The drive wheel of a small tracked rover hangs on a gearmotor's thin shaft. Please give its outer end a bearing, held by the frame's rear screw.

Datum: the M3 screw's axis, and the inner face of the frame's side plate as depth 0. The wheel's axis is 25.5 mm behind the screw and parallel to it. A 3 mm steel stub stands out of the wheel and ends at depth 0.3; the wheel itself, 22 mm across, starts at depth 2.3. The frame's inner plate lies at depth 16.5, and the screw clamps both plates together here, so that distance must be held.

When the track is changed, the plates slide past the screw and your part must stay where it is. Rails on the side plate, 9.3 mm apart and 1.6 high, run along the line from screw to wheel. The stub's end has a 0.3 mm chamfer, and it can load your part with 8 N at motor stall. Dry grit; 40 a year.

One piece can do both jobs: a spacer on the screw, and an arm from it to the stub. It is printed in PETG on the arm's flat face with the spacer upward, so nothing overhangs.

The spacer is 9 mm across and 16.5 long, and takes the clamping between the plates. The arm is also 9 mm wide, which gives it 0.15 mm a side between the rails, so it can't swing while the plates slide. It is 2 mm thick, which leaves 0.3 mm to the wheel.

The stub runs in a hole drilled to 3.1 mm, since a printed hole would be too rough and uncertain for a bearing. A small countersink on the wheel's side helps the stub in. With the stub's chamfer, about 1.15 mm of bearing length is left, so 8 N gives 8 / (3 × 1.15) = 2.3 MPa, and only at stall.

The model, in build123d:

```python
"""Wheel stay. The rear spacer, which stays with its screw while the plates slide, and an arm to the drive wheel's stub axle; the arm's outer face on z = 0"""

from build123d import *

DRIVE_X = 60.5
PIN_D = 3
SEAM_EDGE = 0.3
STUB_PLAY = 0.1
STAY_W, STAY_T = 9, 2  # the stay carries the wheel's outer end from the rear side screw
PLATE_Y = 50.5
PLATE_T = 2
SCREW_X = (-35, 35)
INNER_Y = 30
INNER_T = 2
END_PLAY = 0.3
M3_CLEAR = 3.4
STAY_Y = PLATE_Y - PLATE_T  # its face toward the side plate
UP = (Align.CENTER, Align.CENTER, Align.MIN)

reach = DRIVE_X - SCREW_X[1]
with BuildPart() as stay:
    with BuildSketch():
        with Locations((reach / 2, 0)):
            SlotCenterToCenter(reach, STAY_W)
    extrude(amount=STAY_T)
    Cylinder(STAY_W / 2, STAY_Y - INNER_Y - INNER_T, align=UP)
    chamfer(stay.edges().group_by(Axis.Z)[0], SEAM_EDGE)
    Hole(M3_CLEAR / 2)
    with Locations((reach, 0, STAY_T)):
        CounterSinkHole((PIN_D + STUB_PLAY) / 2, PIN_D / 2 + END_PLAY, STAY_T, 90)

result = stay.part
```
